A toy's gear motor hangs by three points of its front face. This piece is the lowest of them: it ties the motor to a fixed cross axle.

Put the origin on the axle, which runs along Z and is 4.7 mm across. The motor lies toward +X. Its front plate spans X = 4.1 to 11.9 and has a 4.9 mm hole along X at Y = 0, with a counterbore 6.2 across and 0.8 deep at each end. Behind the plate a disc turns from X = 12.1 on. Beams stand at Z = ±4.1, and a bush 8 mm across turns about a line parallel to X at Y = 8.

The motor's stall torque of 0.11 N m, shared by three points 8 mm from its axis, puts about 5 N across the joint. A stop behind the motor takes its thrust. A child fits the piece by hand and may remove it again. Yearly need: 30,000.

Five newtons is little; the fit matters more. The piece has to go in by hand, sit without rattle and end before the turning disc.

Acetal lets the snap end flex many times. The mould parts across the ring, and one core pin hollows the snap end.

The ring is 7.4 mm across and 7.8 wide, so it has 0.2 mm to each beam and clears the bush. Its 4.9 mm hole slips over the axle.

The snap end is 4.7 mm across with a 1.2 mm slot. Its lips measure 5.6 mm, close up to pass the 4.9 mm hole and open in the far counterbore. They are ramped on both sides, so the piece can be pulled out again. A 5.9 mm collar sits in the near counterbore. Four ribs reach 4.98 mm across and take up the play. The tip ends at X = 11.9, flush with the plate and 0.2 mm short of the disc.

CAD program (build123d, mm):

```python
"""Motor connector."""

from functools import cache
from math import radians, tan
from build123d import *

PITCH = 8
BEAM_W = 7.4
BEAM_T = 7.8
HOLE = 4.9  # pin hole of the system
CBORE, CBORE_DEPTH = 6.2, 0.8
DRAFT, POCKET_DRAFT = 0.55, 2
PIN, PIN_BORE = 4.7, 3.1
COLLAR, COLLAR_T = 5.9, 1.4
LIP, LIP_RAMP = 5.6, 0.35  # ramped on both sides: about 20 N push a pin in, and 30 N pull it out again
PIN_SLOT, PIN_SLOT_DEPTH = 1.2, 6
LONG_SLOT = 2.2  # mouth of a long pin's slot: the tips stay apart while the middle lip passes a hole
RIB, RIB_TOP = 1.2, 4.98  # friction ribs stand over the hole
GAP = 0.1  # between moulded faces that lie together
HALF = BEAM_T / 2
SEAT = HALF - CBORE_DEPTH  # floor of a counterbore
SLOPE = tan(radians(DRAFT))
UP = (Align.CENTER, Align.CENTER, Align.MIN)
CUT, KEEP = Mode.SUBTRACT, Mode.INTERSECT


def cone(diameter, low, high, way):
    """A drafted round about Z, of that diameter at low; way 1 widens upward and -1 narrows."""
    return Solid.make_cone(diameter / 2, diameter / 2 + way * SLOPE * (high - low), high - low, Plane.XY.offset(low))


@cache
def pin_hole():
    """A pin hole about Z with its two counterbores, drafted toward both mouths."""
    mouth, rim = HOLE / 2 + SEAT * SLOPE, CBORE / 2 - CBORE_DEPTH * tan(radians(POCKET_DRAFT))
    with BuildPart() as hole:
        with BuildSketch(Plane.XZ):
            Polygon((0, -HALF), (CBORE / 2, -HALF), (rim, -SEAT), (mouth, -SEAT), (HOLE / 2, 0), (mouth, SEAT), (rim, SEAT), (CBORE / 2, HALF), (0, HALF), align=None)
        revolve(axis=Axis.Z)
    return hole.part


@cache
def ring():
    """The sleeve round a single pin hole, about Z, drafted from its middle."""
    with BuildPart() as sleeve:
        add(cone(BEAM_W, 0, HALF, -1))
        mirror(about=Plane.XY)
    return sleeve.part


def pin_end(layers=1, ribs=False, hollow_from=0):
    """A hollow, slotted snap end along +Z, from the middle of its collar; the slot runs through along Y."""
    tip, mouth = layers * PITCH - GAP, LONG_SLOT if layers > 1 else PIN_SLOT
    reach = PIN_SLOT_DEPTH + (layers - 1) * PITCH - PIN_SLOT / 2
    with BuildPart() as end:
        with BuildSketch(Plane.XZ):
            Rectangle(PIN / 2, tip, align=(Align.MIN, Align.MIN))
            with Locations(*[(0, (layer + 1) * PITCH - GAP - CBORE_DEPTH) for layer in range(layers)]):  # a lip in each beam's far counterbore
                Polygon((0, 0), (PIN / 2, 0), ((LIP + GAP) / 2, LIP_RAMP), (PIN / 2, CBORE_DEPTH), (0, CBORE_DEPTH), align=None)
        revolve(axis=Axis.Z)
        with BuildSketch():  # squeezed together, the lips are as round as the hole
            SlotOverall(LIP, PIN + GAP)
        extrude(amount=tip, mode=KEEP)
        Cylinder(COLLAR / 2, COLLAR_T / 2, align=UP)
        if ribs:
            with PolarLocations((RIB_TOP - RIB) / 2, 4, 45):
                Cylinder(RIB / 2, tip - CBORE_DEPTH - 1, align=UP)
        add(cone(PIN_BORE - 2 * SLOPE * (tip - hollow_from), hollow_from, tip, 1), mode=CUT)
        with BuildSketch(Plane.XZ):
            with Locations((0, tip - reach)):
                Circle(PIN_SLOT / 2)
                Polygon((-PIN_SLOT / 2, 0), (PIN_SLOT / 2, 0), (mouth / 2, reach), (-mouth / 2, reach), align=None)
        extrude(amount=LIP, both=True, mode=CUT)
    return end.part


def side_pin(x):
    """The place of a snap end that points away from the origin along X, its slot along Z."""
    return Location(Plane((x, 0, 0), x_dir=(0, 1, 0), z_dir=(x, 0, 0)))


with BuildPart() as connector:
    add(ring())
    with BuildSketch(Plane.YZ):
        Circle(COLLAR / 2)
    extrude(amount=PITCH / 2)
    add(pin_hole(), mode=CUT)
    with Locations(side_pin(PITCH / 2)):
        add(pin_end(1, True, COLLAR_T / 2))

result = connector.part
```
